In a robot's turning waist, nine cables and an air hose, 58 mm across as a bundle, must pass down through an oil-filled reducer without touching gears or oil. Measured down from a spot face, 92 mm across and sunk 2 mm into the top of the turning deck, the tube is held in a 78 H7 bore 28 mm long, passes gears with an 82 mm bore, and turns in a fixed shaft seal, 75 × 100 × 10 mm, that lies from 202 to 212 mm and is pushed on from below; a 64 mm rubber grommet closes the top. It swings ±165° at up to 145°/s, and 600 are needed a year.

The seal decides the steel. Its lip rubs on one narrow band for the robot's life, so I take C45, which can be induction hardened there and ground to Ra 0.4. The track is 75 mm across and 24 mm long, and covers the seal's whole width.

The tube is turned from thick tube stock. Its 64 mm bore suits the grommet and leaves 3 mm round the bundle. Between seat and track the outside is 76.5 mm, which clears the gears by 2.75 mm a side.

At the top a 78.09 mm seat, 25 mm long, presses into the deck, and an 84 mm collar stops it at the right depth. The lower end tapers to 70.5 mm over 6 mm, so the seal's lip rides up without being cut. Both mouths of the bore are flared, because cables bend there.

The part in FreeCAD (millimetres):

```python
"""Cable tube."""

import FreeCAD as App
import Part
from FreeCAD import Vector

TUBE_D, TUBE_BORE, TUBE_L, TUBE_TRACK = 78, 64, 219, 30
TUBE_SEAL_D = 75
TUBE_LEAD_IN = (70.5, 6)


def round_piece(profile):
    """A piece revolved about z from (radius, z) points."""
    points = [Vector(r, 0, z) for r, z in profile]
    section = Part.Face(Part.makePolygon(points + points[:1]))
    return section.revolve(Vector(0, 0, 0), Vector(0, 0, 1), 360)


# Outside and bore as (diameter, z) points with z rising
outside = [(TUBE_LEAD_IN[0], -TUBE_L), (TUBE_SEAL_D, TUBE_LEAD_IN[1] - TUBE_L), (TUBE_SEAL_D, TUBE_TRACK - TUBE_L),
           (TUBE_D - 1.5, TUBE_TRACK + 2 - TUBE_L), (TUBE_D - 1.5, -28), (TUBE_D + 0.09, -25), (TUBE_D + 0.09, 0),
           (84, 0), (84, 5), (82, 6)]
bore = [(TUBE_BORE + 3, -TUBE_L), (TUBE_BORE, 4 - TUBE_L), (TUBE_BORE, 2), (TUBE_BORE + 8, 6)]

result = round_piece([(d / 2, z) for d, z in outside + bore[::-1]])
Part.show(result)
```
